The robot charges by backing onto a dock. Two brass contacts sit in shallow seats in the outside of its rear skirt; this part backs them from inside and keeps the two poles apart.

Datum: midway between the contacts, in the plane of their rear faces; x level, y up, depth into the robot.

- Contacts: 40 x 8 mm, centred at y ±15. Each has M3 threads 3.8 deep at x ±12.
- From the middle of each contact a brass post, 5.5 mm across flats, stands 10 mm back. A lead's ring lug is screwed to its end.
- The skirt's wall lies between contacts and part, and is pierced for screws and posts. Its inner face is at depth 1.5 at x 0, and curves away into the robot at a radius of 290.

The poles carry 29.2 V and 7 A, and the dock pushes on them at each visit. Flame class V-0. We need 2,000 a year.

The part must clamp both contacts through a curved wall and insulate them, so it is a small moulding in V0 PC-ABS. The wall is hollow on this side, so a flat plate would touch it only at its two ends. The front therefore follows the 290 mm radius, and the plate is 3.5 mm thick in the middle and about 2.8 at its ends.

It measures 40 x 44 mm, enough to back both contacts with one piece. Its rear face lies at depth 5. An M3x8 screw then has 3 mm of thread in the brass, inside the 3.8 available.

The posts are 6.4 mm across corners and pass through 7 mm holes. The lead is thus clamped metal to metal, and no plastic can creep under it. Between the poles a wall 34 mm long and 2 mm thick at its tip stands 4 mm out of the back, which lengthens the path over the surface from pole to pole.

CAD program (FreeCAD, mm):

```python
"""Contact carrier, drawn in its place in the robot: the origin is on the floor midway between the drive wheels, y to the rear, z up.
The brief's datum lies at (0, 270, 70.9); its depth runs forward, and 3.5 degrees downward."""

import FreeCAD as App
import Part
from FreeCAD import Vector
from math import cos, pi, radians, sin, tan

WALL = 3
DRAFT = tan(radians(1))
BASE = (262.5, 520, (276, 430, 185), (274, 295, 170))
SKIRT_Z = 30
REAR_SKIRT_ROWS = [(SKIRT_Z, 0), (177, 9), (189, 17)]
CONTACT, CONTACT_Z, CONTACT_PITCH, CONTACT_SCREW_X = (40, 8, 6.5), 71, 30, 12
CONTACT_SINK = 1.5
CARRIER_DEPTH = 5
TERMINAL_WAY = 7


def centred(size, z, r=0, inset=0):
    """A centred rectangle at height z, moved inward by inset, with corners of radius r before the move."""
    x, y = size[0] / 2 - inset, size[1] / 2 - inset
    if not r:
        return Part.makePolygon([Vector(-x, -y, z), Vector(x, -y, z), Vector(x, y, z), Vector(-x, y, z), Vector(-x, -y, z)])
    r -= inset
    bends = []
    for k, (sx, sy) in enumerate(((1, 1), (-1, 1), (-1, -1), (1, -1))):
        centre = Vector(sx * (x - r), sy * (y - r), z)
        bends.append([centre + Vector(r * cos(t), r * sin(t), 0) for t in (k * pi / 2, (k + 0.5) * pi / 2, (k + 1) * pi / 2)])
    edges = []
    for bend, following in zip(bends, bends[1:] + bends[:1]):
        edges.append(Part.Arc(*bend).toShape())
        edges.append(Part.LineSegment(bend[2], following[0]).toShape())
    return Part.Wire(edges)


def drafted(size, root, tip, r=0):
    """A rib or boss that has its size at the tip and grows toward its root."""
    solid = Part.makeLoft([centred(size, root, r, -abs(tip - root) * DRAFT), centred(size, tip, r)], True, True)
    return solid.transformed(CONTACT_FACE.toMatrix())


def through(x, y, d):
    """A drill through the carrier at a point of the contact face."""
    drill = Part.makeCylinder(d / 2, CARRIER_DEPTH + 1.2, Vector(x, y, -CARRIER_DEPTH - 0.6))
    return drill.transformed(CONTACT_FACE.toMatrix())


(z0, i0), (z1, i1) = REAR_SKIRT_ROWS[:2]
lean = (i1 - i0) / (z1 - z0)
length, end_r, _ = BASE[3]

# z faces out of the leaning rear wall, y up along it
CONTACT_FACE = App.Placement(
    Vector(0, length - i0 - lean * (CONTACT_Z - z0), CONTACT_Z),
    App.Rotation(Vector(-1, 0, 0), Vector(0, -lean, 1), Vector(0, 1, lean), "ZXY"),
) * App.Placement(Vector(0, 0, -CONTACT_SINK), App.Rotation())

# room inside the rear skirt, bounded by the inner face of its rear wall
below = 10
bottom, top = z0 - below, z1 - WALL * 0.4
skirt_room = Part.makeCone(end_r - (i0 - below * lean + WALL), end_r - (i1 + WALL), top - bottom, Vector(0, length - end_r, bottom))

carrier = drafted((CONTACT[0], CONTACT_PITCH + 14), 0, -CARRIER_DEPTH, 4)
carrier = carrier.common(skirt_room)
barrier = drafted((CONTACT[0] - 6, 2), 1 - CARRIER_DEPTH, -CARRIER_DEPTH - 4)  # barrier between the poles
carrier = carrier.fuse(barrier).removeSplitter()

holes = []
for y in (CONTACT_PITCH / 2, -CONTACT_PITCH / 2):
    holes += [through(x, y, 3.4) for x in (-CONTACT_SCREW_X, CONTACT_SCREW_X)]
    holes.append(through(0, y, TERMINAL_WAY))

result = carrier.cut(holes)
Part.show(result)
```
